- Closes one side of a quadcopter's camera cage and holds one end of the camera's tilt axis. It must fit either side.
- It lies on the outer face of an arched rail.
- Datum: centre of the craft, x toward the tail, z up; the deck is at z = 9. The rail alone must stand on the deck.
- Fixings: M3 screw at (-14.5, 66), M2 screw at (-43, 30.5).
- Camera axis: M2 clamping screw at (-28, 39), tightened against a friction washer.
- The rail's outer edge starts at (-40.3, 9), bulges to x = -48.8 and tops out at z = 72.8. Stay inside it.
- Circuit boards reach forward to x = -18 between z = 12 and 28, and the lock nuts on the top one to x = -18.4 and z = 31.7. All stick out past this plate's plane.
- The front motors' soft leads cross this plate's plane on their way to the lowest board, from about x = -30 back, between z = 12 and 15.
- Load: 0.7 N from the camera in flight, plus the screw's clamp.
- Low mass and cost; 4,000 a year.

With only 0.7 N to carry, thickness follows from clamping and handling rather than strength. I use phenolic laminate 1.5 mm thick, routed from sheet. It is light, cheap and flat on both faces, so one plate serves left and right.

The front and top edges follow the rail 1.6 mm inside its outer edge. The rail then meets an obstacle before the thin laminate does.

The back edge steps forward below the camera and passes about 3 mm in front of the top board, 1.8 mm in front of the lock nuts on it, and further from the lower boards. Near the foot it has next to no gap to the motor leads, so they must be laid a little aft, where they can't rub on it. The foot ends 0.3 mm above the deck, so the rail seats and the plate doesn't.

The three screw points form a triangle, with the camera axis inside the outline. Two three-cornered windows take out weight above the camera axis. Two slanted slits are 1.5 mm wide, one pass of the cutter that also routs the outline.

The model, in build123d:

```python
"""Side plate. Lies flat: x as in the craft, y is the craft's z; the same plate serves both sides."""

from math import cos, radians, sin, tan
from build123d import *

WHEELBASE = 215
ARM_L = WHEELBASE / 2
ARM_T = 4
BOTTOM_T = 3
PAD_T = 2
Z_BOTTOM = PAD_T
Z_ARM = Z_BOTTOM + BOTTOM_T
Z_DECK = Z_ARM + ARM_T
CLEAR_M2 = 2.2
CLEAR_M3 = 3.2
RAIL_START, RAIL_HEADING = (-40.3, Z_DECK), 117
RAIL_ARCS = [(78, 33.5), (22, 91.5), (85, 41.5), (30, 12.5), (0, 9), (40, 45)]  # radius and sweep; radius 0: a straight and its length
SIDE_T, RIM = 1.5, 1.6
SPACER_AT = (-14.5, 66)
SIDE_SCREW_AT = (-43, 30.5)
EAR_X = -10.5
SIDE_FOOT = Z_DECK + 0.3  # clear of the deck, so that the rails seat
SIDE_BACK = [(EAR_X, 61), (-21.5, 55), (-17.5, 42), (-19.5, 34), (-21, 26), (-29, 18), (-31, SIDE_FOOT)]
SIDE_WINDOWS = [[(-44.5, 58.5), (-35, 63), (-28.5, 45.5)], [(-34.5, 67.3), (-23.5, 67.3), (-23, 57.5)]]
SLITS, SLIT_W = [((-40.5, 34.5), (-32, 24.5)), ((-37.5, 36.5), (-31, 28.9))], 1.5
CAMERA_AT = (-28, 0, 39)


def polar(r, angle):
    return r * cos(radians(angle)), r * sin(radians(angle))


def rounded(corners):
    """The face inside corners (x, y, radius)."""
    points, bends = [Vector(c[:2]) for c in corners], []
    for k, (corner, (*_, r)) in enumerate(zip(points, corners)):
        back, on = (points[k - 1] - corner).normalized(), (points[(k + 1) % len(points)] - corner).normalized()
        half = radians(back.get_angle(on) / 2)
        bends.append([corner + back * (r / tan(half)), corner + (back + on).normalized() * (r / sin(half) - r), corner + on * (r / tan(half))] if r else [corner])
    with BuildSketch(mode=Mode.PRIVATE) as s:
        with BuildLine():
            add([Edge.make_three_point_arc(*bend) for bend in bends if len(bend) > 1] + [Edge.make_line(a[-1], b[0]) for a, b in zip(bends, bends[1:] + bends[:1])])
        make_face()
    return s.sketch if s.face().normal_at().Z > 0 else Sketch([-s.face()])


def rail_stations(inset):
    """Where each arc of the rail starts and the last one ends, inset from its outer edge: (x, z, heading)."""
    (x, z), heading, out = RAIL_START, RAIL_HEADING, []
    for radius, sweep in RAIL_ARCS + [(0, 0)]:
        dx, dz = polar(inset, heading - 90)
        out.append((x + dx, z + dz, heading))
        dx, dz = polar(2 * radius * sin(radians(sweep / 2)), heading - sweep / 2) if radius else polar(sweep, heading)
        x, z, heading = x + dx, z + dz, heading - sweep * bool(radius)
    return out


def dome(inset):
    """All that lies under the rail's outer edge, less inset, and above the deck."""
    stations = rail_stations(inset)
    with BuildSketch(mode=Mode.PRIVATE) as s:
        with BuildLine():
            for (x0, z0, heading), (x1, z1, _), (radius, _) in zip(stations, stations[1:], RAIL_ARCS):
                TangentArc((x0, z0), (x1, z1), tangent=polar(1, heading)) if radius else Line((x0, z0), (x1, z1))
            (x0, z0, heading), (x1, z1, _) = stations[0], stations[-1]
            Polyline((x1, z1), (x1, 0), (x0 - z0 / tan(radians(heading)), 0), (x0, z0))
        make_face()
        with Locations((0, Z_DECK)):
            Rectangle(WHEELBASE, WHEELBASE, align=(Align.CENTER, Align.MIN), mode=Mode.INTERSECT)
    return s.sketch if s.face().normal_at().Z > 0 else Sketch([-s.face()])


back = [(*SIDE_BACK[0], 2.5), *[(*c, 4) for c in SIDE_BACK[1:-1]], (*SIDE_BACK[-1], 0)]
with BuildPart() as p:
    with BuildSketch() as s:
        add(dome(RIM))
        add(rounded([(EAR_X, ARM_L, 0), *back, (-ARM_L, SIDE_FOOT, 0), (-ARM_L, ARM_L, 0)]), mode=Mode.INTERSECT)
        fillet(s.vertices().group_by(Axis.X)[-1].sort_by(Axis.Y)[-1], 2.5)
        for window in SIDE_WINDOWS:
            add(rounded([(*c, 1.2) for c in window]), mode=Mode.SUBTRACT)
        for ends in SLITS:
            SlotArc(Edge.make_line(*ends), SLIT_W, mode=Mode.SUBTRACT)
        for at, d in ((SPACER_AT, CLEAR_M3), (SIDE_SCREW_AT, CLEAR_M2), (CAMERA_AT[::2], CLEAR_M2)):
            with Locations(at):
                Circle(d / 2, mode=Mode.SUBTRACT)
    extrude(amount=SIDE_T)

result = p.part
```
